The head of our pipette turns in its handle on this tube. x runs up the axis from the head's lower face.

- **Head, clamped round it:** 10 mm bore at x 60.4 to 62.4, with 3.1 mm keyways front and back; 12 mm bore at 84.4 to 86.2.
- **Handle:** bearings of 12 mm at 96 to 97.6 and 10 mm at 120.9 to 122.4. A rubber ring of 1 mm cord, in an 11.56 mm seat at 117.1, needs 18 % squeeze. A fork 1.6 mm thick, at 109.6 to 111.2, keeps the tube in; its opening is 10.1 mm.
- **Inside:** a 6.6 mm spring, a 6.8 mm plunger from above, and a 6.97 mm rod head that must run true from 99.5 to 119.5.
- **Outside:** a spring of 12.3 mm bore stands at 63.8. Above it a collar of 12.2 mm bore slides, up to 95.4; its legs, 14.3 mm apart, reach down past the spring.

The fork holds 66 N downward and 70 N upward. Turning takes under 0.2 N m. Make 5,000 a year.

One stiff piece has to be a shaft outside and a guide inside, so I mould it in glass-filled PBT. The core pin is tapered, and a tapered bore cannot guide the rod. The upper 28 mm are therefore reamed to 7.0 mm, which covers the rod head's whole path with 0.03 mm of play.

The journals are 11.92 and 9.92 mm, for 0.08 mm of play. With the bearings 25 mm apart, the tilt stays within 0.08 / 25, or 0.2°. The thinner one also sets the rubber's gap: (11.56 - 9.92) / 2 = 0.82 mm, the 18 % asked for.

A groove 1.75 mm wide takes the fork. Near the lower end, a groove 2.3 mm wide and 10 mm across sits on the head's rib, and two 3 mm keys stop it turning there. This is the thinnest section on the load's path: even without the keys, 66 N / 31.6 mm² = 2.1 MPa. The 13.6 mm flange above it carries the outer spring.

CAD program (build123d, mm):

```python
"""Swivel tube."""

from math import radians, tan
from build123d import *

DRAFT = 0.6
CUT = Mode.SUBTRACT
NECK_END = 95.4
TUBE_X, TUBE_STEP, TUBE_TOP, TUBE_R, TUBE_WAIST_R, SWIVEL_PLAY = 58.8, 115.1, 123, 6, 5, 0.08
TUBE_BORE, TUBE_REAMED = 7, 28
GROOVE_X = 60.3
GROOVE_L = 2.3
FLANGE_TOP = 63.8
CATCH_X = 109.6
CATCH_T = 1.6
FACE_Z = 12.5


def turned(profile, axis=Axis.X):
    """A round body from (place along the axis, radius) points."""
    with BuildPart() as p:
        with BuildSketch(Plane.XY if axis == Axis.X else Plane.ZX):
            Polygon(*profile, align=None)
        revolve(axis=axis)
    return p.part


def ring(start, end, d, bore=0, axis=Axis.X):
    return turned([(start, bore / 2), (end, bore / 2), (end, d / 2), (start, d / 2)], axis)


def pad(centre, length, width, z0, z1, r=0, draft=DRAFT):
    """A rectangle that has its size at z0 and widens toward z1."""
    grow = abs(z1 - z0) * tan(radians(draft))
    with BuildPart() as p:
        for z, g in ((z0, 0), (z1, grow)):
            with BuildSketch(Plane((*centre, z))) as s:
                Rectangle(length + 2 * g, width + 2 * g)
                if r:
                    fillet(s.vertices(), r + g)
        loft(ruled=True)
    return p.part


def rib(x0, x1, y0, y1, z0=0, z1=FACE_Z):
    return pad(((x0 + x1) / 2, (y0 + y1) / 2), abs(x1 - x0), abs(y1 - y0), z0, z1)


def tube_bore(cored=False):
    """Room for the return spring, then the reamed guide of rod and plunger."""
    r, step = TUBE_BORE / 2, TUBE_TOP - TUBE_REAMED
    low, high = (r - 0.15, r - 0.42) if cored else (r, r)
    return turned([(TUBE_X, 0), (TUBE_X, r + 0.38), (step - 1, r + 0.03), (step, low), (TUBE_TOP, high), (TUBE_TOP, 0)])


cored = False

journal, end, waist, flange = TUBE_R - SWIVEL_PLAY / 2, TUBE_WAIST_R - SWIVEL_PLAY / 2, TUBE_WAIST_R, GROOVE_X + GROOVE_L
with BuildPart() as p:
    add(turned([(TUBE_X, 0), (TUBE_X, TUBE_R), (GROOVE_X, TUBE_R), (GROOVE_X, waist), (flange, waist), (flange, TUBE_R + 0.8),
                (FLANGE_TOP, TUBE_R + 0.8), (FLANGE_TOP, TUBE_R), (NECK_END - 1, TUBE_R), (NECK_END, journal), (TUBE_STEP - 1, journal),
                (TUBE_STEP, journal - 0.5), (TUBE_STEP, end), (TUBE_TOP - 0.7, end), (TUBE_TOP, end - 0.4), (TUBE_TOP, 0)]))
    add([rib(GROOVE_X - 0.5, flange + 0.5, -1.5, 1.5, s * (TUBE_R - 0.25), 0) for s in (1, -1)])  # keys
    add(ring(CATCH_X - 0.15, CATCH_X + CATCH_T, 14, 2 * end), mode=CUT)
    add(tube_bore(cored), mode=CUT)
    if not cored:
        chamfer(p.edges().group_by(Axis.X)[-1].sort_by(SortBy.LENGTH)[0], 0.3)

result = p.part
```
